Lower side panel of an indoor cargo cart, right side, round the drive wheel; 200 a year. Datum: ground under the cart's middle, x forward, heights z, mm. The cart's side is 303 from the centre line.
- Wheel Ø200 at x 202, z 100, from 247 to 297 off the centre line.
- Chassis floor: underside z 103, edge 275 off the centre line. A slot in the edge, from x 339 to 350 and in to 249 off the centre line, makes room for the panel's front end. M5 threads at x -212, -116, 28 and 331, and lashing eyes with Ø13 collars at x -236, -92 and 52, all 264 off the centre line. The collars must bear on the floor.
- Upper covers start at z 163; they and the front bumper leave a radius of 145.5 free about x 202, z 94.
- Rear bumper ends at x -262.5. Its section, to be continued: an arc R130 centred at z 165, down to z 100.
- Takes knocks from feet and trolleys.

A shell some 600 mm long with a curved flank would need a costly injection tool. At 200 a year it is vacuum formed in ABS, then trimmed and drilled. The wall is to be 3 mm after forming, so the sheet must be 5 mm: across the band, with 50 mm of free sheet on each side of the plug, 162 mm of sheet stretch to 262 mm, and 5 mm thin to 3.1 mm on average. The foot thins more than the flank; its thickness on the first shells decides the length of the spacer bushes.

The flank continues the bumper's arc and stops at z 162, 1 mm under the covers. Round the wheel it rises into a flare of radius 144, which leaves a 1.5 mm seam at the cart's side. The draft narrows the seam inward, to 0.9 mm at the covers' edge over the wheel and to 0.4 mm at the foot's inner end, beside the front bumper. The arch opening has a radius of 117, so the flare's face is 27 mm wide. The tyre has 17 mm of room fore and aft, and 11 mm above.

At the foot the shell turns in under the floor, to 50 mm from the cart's side. Flare and foot have 1.2 degrees of draft, so the shell comes off its plug sideways.

The four screw holes are 9.5 mm, to take spacer bushes; the screws then press on steel and not on ABS. Three 14.5 mm holes let the eyes' collars through to the floor.

The part in CadQuery (millimetres):

```python
"""Right skirt."""

import math
import cadquery as cq

HALF_L = 445
HALF_W = 303
CORNER_R = 105
SKIRT_Z, BELT_Z, DECK_Z = 100, 162, 256
WALL, SEAM = 3, 1
BAND_R, BAND_TOP_Z, BAND_EDGE_R, BAND_FLANGE = 130, 165, 7, 50
BAND_SEAM_X = -262
AXLE_X = 202
ARCH_Z = 94
ARCH_R = 117
FLARE_R = 144
FLARE_EDGE_R = 4
DRAFT = 1.2
LAMP_Z = 137
BAND_SCREW_INSET = 39
SKIRT_SCREW_X = (-212, -116, 28, AXLE_X + 129)
BUSH_HOLE = 9.5
EYE_X = (-236, -92, 52)
EYE_HOLE = 14.5
FLOOR_Z = SKIRT_Z + WALL
FLOOR_INSET = 28


def band_inset(z, depth=0):
    return BAND_R - math.sqrt((BAND_R - depth) ** 2 - (z - BAND_TOP_Z) ** 2)


SKIRT_SCREW_Y = HALF_W - BAND_SCREW_INSET


def band_body(depth, x0):
    """All that lies inside the lower band's face, or depth further in, from x0 forward."""
    foot = SKIRT_Z + depth
    return (
        cq.Workplane("YZ", origin=(x0, -HALF_W, 0))
        .moveTo(band_inset(DECK_Z, depth), DECK_Z)
        .threePointArc((band_inset(LAMP_Z, depth), LAMP_Z), (band_inset(foot, depth), foot))
        .lineTo(CORNER_R - 5, foot)
        .lineTo(CORNER_R - 5, DECK_Z)
        .close()
        .extrude(HALF_L - x0)
        .faces("<Z")
        .edges("<Y")
        .fillet(BAND_EDGE_R - depth)
    )


def side_outline(depth, x0, inward):
    """The skirt's outline from the side, which grows with the draft on its way inward."""
    grow = inward * math.tan(math.radians(DRAFT))
    top = BELT_Z - depth + grow
    flare_r = FLARE_R - depth + grow
    # centre of the round between the belt line and the flare, from the axle
    reach = FLARE_R + FLARE_EDGE_R
    dz = BELT_Z + FLARE_EDGE_R - ARCH_Z
    dx = -math.sqrt(reach**2 - dz**2)
    return (
        cq.Workplane("XZ", origin=(0, inward - HALF_W - 1, 0))
        .moveTo(x0, SKIRT_Z - 10)
        .lineTo(x0, top)
        .lineTo(AXLE_X + dx, top)
        .tangentArcPoint((AXLE_X + dx * flare_r / reach, ARCH_Z + dz * flare_r / reach), relative=False)
        .threePointArc((AXLE_X, ARCH_Z + flare_r), (AXLE_X + flare_r, ARCH_Z))
        .lineTo(AXLE_X + flare_r, SKIRT_Z - 10)
        .close()
        .val()
    )


def skirt_body(depth=0, x0=BAND_SEAM_X - 20):
    """The right skirt as a solid, or what lies depth inside it: the band, and the flare that rises from it round the wheel."""
    side = cq.Solid.makeLoft(
        [side_outline(depth, x0 - 10, 0), side_outline(depth, x0 - 10, BAND_FLANGE + 16)], True
    )
    # the rim runs on smoothly from the belt line over the flare and under the foot
    belt_line = cq.selectors.NearestToPointSelector((x0 / 2 + 36, depth - HALF_W, BELT_Z - depth))
    return band_body(depth, x0).intersect(side).edges(belt_line).fillet(FLARE_EDGE_R - depth)


def skirt_core(depth=WALL):
    """The skirt's inside. Its foot has draft, and meets the floor along the floor's edge."""
    core = skirt_body(depth, BAND_SEAM_X - 30)
    foot = cq.Solid.extrudeLinear(core.faces("<Z").val(), cq.Vector(0, 0, -1.5))
    below = (
        cq.Workplane("XY")
        .rect(4 * HALF_L, 4 * HALF_W)
        .extrude(-20)
        .rotate((0, 0, 0), (1, 0, 0), -DRAFT)
        .translate((0, FLOOR_INSET - HALF_W, FLOOR_Z))
    )
    return core.union(foot).cut(below)


def make_right_skirt():
    bounds = cq.Workplane("XY").box(2 * HALF_L, 2 * BAND_FLANGE, DECK_Z, centered=False).translate(
        (BAND_SEAM_X + SEAM / 2, -BAND_FLANGE - HALF_W, 0)
    )
    # The room of the wheel arch, through the whole width.
    arch = cq.Workplane("XZ").moveTo(AXLE_X, ARCH_Z).circle(ARCH_R).extrude(HALF_W + 10, both=True)
    skirt = skirt_body().cut(skirt_core()).intersect(bounds).cut(arch)
    for d, places in ((BUSH_HOLE, SKIRT_SCREW_X), (EYE_HOLE, EYE_X)):
        holes = (
            cq.Workplane("XY", origin=(0, 0, SKIRT_Z))
            .pushPoints([(x, -SKIRT_SCREW_Y) for x in places])
            .circle(d / 2)
            .extrude(WALL + 0.5, both=True)
        )
        skirt = skirt.cut(holes)
    return skirt


result = make_right_skirt()
```
